A pivot pin joins a pull rod to the crank that works it, in the lifting linkage of a pallet truck.
- Crank: two plates 15.9 thick, 52.4 apart inside and 84.2 over their outer faces, with reamed 25 mm bores. Welding and coating can add up to 1 mm to the outer width.
- Rod eye between them: a lined bush, bore 25.04, length 50.
- Load: 58 kN across the pin as a full pallet leaves the floor.
- The rod swings by about 50° in each lift; the pin must not turn in the plates.
- It is fitted on the bench from one side and must come out again for a new bush.
- 38 free beside each plate.
- 400 a year.

Taking the plates' reactions at mid-thickness and the load spread over the bush, bending is 29 kN x 21.6 mm = 628 N m. On a 25 mm pin that is about 410 MPa. Plain structural steel would yield, so the pin is 42CrMo4, good for about 750 MPa heat-treated. It is turned, induction-hardened for the bush and ground.

The shank is 24.96, which runs freely in the bush and slides through the far plate. Only the first 8 mm under the head are 25.04. This land presses into the first plate and keeps the pin from turning, yet can be pressed out again.

A 3 mm head stops it on one side. On the other, a standard circlip groove lies 1.5 mm past the nominal grip, so an assembly 1 mm wider still takes its clip. The pin ends 5.8 mm beyond the plate, with a chamfer to lead it in.

The part in CadQuery (millimetres):

```python
"""Crank pin."""

import cadquery as cq

T16 = 15.88
BIG_PIN, PIN_PLAY, PIN_PRESS, PIN_LAND = 25, 0.04, 0.04, 8
PIN_FLOAT = 1.5
CRANK_IN = 26.2

CLIP_GROOVE = {20: 19, 25: 23.9}
GRIPS = {"Crank pin": 2 * (CRANK_IN + T16)}
d = BIG_PIN
name = "Crank pin"

r, land, root, groove = (d - PIN_PLAY) / 2, (d + PIN_PRESS) / 2, CLIP_GROOVE[d] / 2, -GRIPS[name] - PIN_FLOAT
neck = [(land, 0), (land, -PIN_LAND), (r, -PIN_LAND - 0.5)]
profile = [(0, 3), (d / 2 + 2.2, 3), (d / 2 + 3, 2.2), (d / 2 + 3, 0), *neck, (r, groove), (root, groove), (root, groove - 1.3), (r, groove - 1.3), (r, groove - 3.3),
           (r - 1, groove - 4.3), (0, groove - 4.3)]
pin = cq.Workplane("XZ").polyline(profile).close().revolve(360, (0, 0), (0, 1))

result = pin
```
